- The gripped outside of a round door knob, two per set, 400,000 a year.
- Heights are in mm from the door's face on the knob's axis.
- It is fixed to a cast core, 24.5 across from 21.1 to 28, which widens to a 28 mm head at 31. The core has four conical pockets, 1.2 deep, evenly spaced at height 25.
- Its neck turns in a 26.3 mm opening in the trim plate, from 21.4 to 22. A bush flange lies below, up to 20.9.
- It must hold a domed face cap 42.8 across: crown at 61, outer edge near 57.6, skirt down to 54.5. The cap goes in last, from the front, and rests on the core, whose head runs on as a 28 mm tube to about 59.
- Loads: 13.6 N m of twist, and 1,100 N pulling on its back.
- Grip diameter 50 to 62 mm.
- Damp hands, steam, dark bronze look.

A hollow sheet shell keeps the knob light and has no seam under the hand. I use 0.61 mm stainless 304, drawn as a bowl with a neck, annealed, then spun in at the front on a split mandrel. The result is 56 mm across.

The neck slides over the core and is dimpled into the four pockets. At 13.6 N m each dimple carries about 280 N, and the neck's shear is about 23 MPa. In a pull, the 24.5 mm throat hooks behind the 28 mm head with 1.75 mm of overlap all round. The throat may take a slight set at 1,100 N, which needs a test. The neck's outside, 25.7 mm, leaves 0.3 mm to the trim.

The front stays open until the cap is in. Then a short lip is rolled down to a 41.2 mm opening, covering the cap's edge by 0.8 mm. Only that lip and the neck's dimples are formed after finishing.

The model, in CadQuery:

```python
"""Knob shell. The ring is the shell's lip, rolled down on the cap."""

import math

import cadquery as cq

TRIM_T = 0.61
KNOB_D, KNOB_R, KNOB_Z, RING_D = 56, 20, 44, 43
RING_R = 1.3
FACE_Z = 61
CAP_R = 70
CAP_EDGE = 1.5
CAP_D = 42.8  # rim of the cap, under the ring
BACK_Z, BACK_R, NECK_R, NECK_D, NECK_Z = 31, 11, 3, 24.5, 21.4  # back of the knob
KNOB_STAKES = dict(seat=NECK_D, z=25, size=4.6, depth=1.2, count=4)


def toward(centre, point, radius):
    """Point on a circle, in the direction of another point."""
    dx, dy = point[0] - centre[0], point[1] - centre[1]
    scale = radius / math.hypot(dx, dy)
    return centre[0] + dx * scale, centre[1] + dy * scale


def stakes(seat, z, size, depth, count, wall=0):
    """Dimples evenly spaced round a seat."""
    tip = (size - depth - wall) / 2
    cone = cq.Solid.makeCone(tip, tip + depth, 2 * depth, cq.Vector(0, 0, 0), cq.Vector(1, 0, 0))
    return (
        cq.Workplane("XY", origin=(0, 0, z))
        .polarArray(seat / 2 - depth + wall, 0, 360, count)
        .eachpoint(lambda loc: cone.moved(loc))
    )


def staked(shell, sizes):
    """A drawn neck, dimpled into the piece that it sits on."""
    rod = cq.Workplane("XY").circle((sizes["seat"] + TRIM_T) / 2).extrude(KNOB_Z)
    dimples = rod.intersect(stakes(**sizes))
    return shell.union(dimples).cut(stakes(**sizes, wall=0.75 * TRIM_T))


def solid_cap(skirt_z):
    """The solid cap, from skirt_z outward."""
    centre = (0, FACE_Z - CAP_R)
    edge_x = CAP_D / 2 - CAP_EDGE
    edge_z = centre[1] + math.sqrt((CAP_R - CAP_EDGE) ** 2 - edge_x**2)
    return (
        cq.Workplane("XZ")
        .moveTo(0, skirt_z)
        .lineTo(CAP_D / 2, skirt_z)
        .lineTo(CAP_D / 2, edge_z)
        .tangentArcPoint(toward(centre, (edge_x, edge_z), CAP_R), relative=False)
        .tangentArcPoint((0, FACE_Z), relative=False)
        .close()
        .revolve(360, (0, 0, 0), (0, 1, 0))
    )


def solid_knob(neck_z, inset=0):
    """The solid knob, from neck_z up to the ring, with its skin set in by inset."""
    neck = NECK_D / 2 + TRIM_T
    centre = (KNOB_D / 2 - KNOB_R, KNOB_Z)
    back_z = BACK_Z + BACK_R
    back_x = centre[0] + math.sqrt((KNOB_R - BACK_R) ** 2 - (KNOB_Z - back_z) ** 2)
    ring_x = RING_D / 2
    ring_z = KNOB_Z + math.sqrt((KNOB_R - RING_R) ** 2 - (ring_x - centre[0]) ** 2)
    return (
        cq.Workplane("XZ")
        .moveTo(0, neck_z)
        .lineTo(neck - inset, neck_z)
        .lineTo(neck - inset, BACK_Z - NECK_R)
        .tangentArcPoint((neck + NECK_R, BACK_Z + inset), relative=False)
        .lineTo(back_x, BACK_Z + inset)
        .tangentArcPoint(toward(centre, (back_x, back_z), KNOB_R - inset), relative=False)
        .tangentArcPoint(toward(centre, (ring_x, ring_z), KNOB_R - inset), relative=False)
        .tangentArcPoint((ring_x - RING_R + inset, ring_z), relative=False)
        .lineTo(0, ring_z)
        .close()
        .revolve(360, (0, 0, 0), (0, 1, 0))
    )


shell = solid_knob(NECK_Z).cut(solid_knob(NECK_Z, TRIM_T)).cut(solid_cap(KNOB_Z))

result = staked(shell, KNOB_STAKES)
```
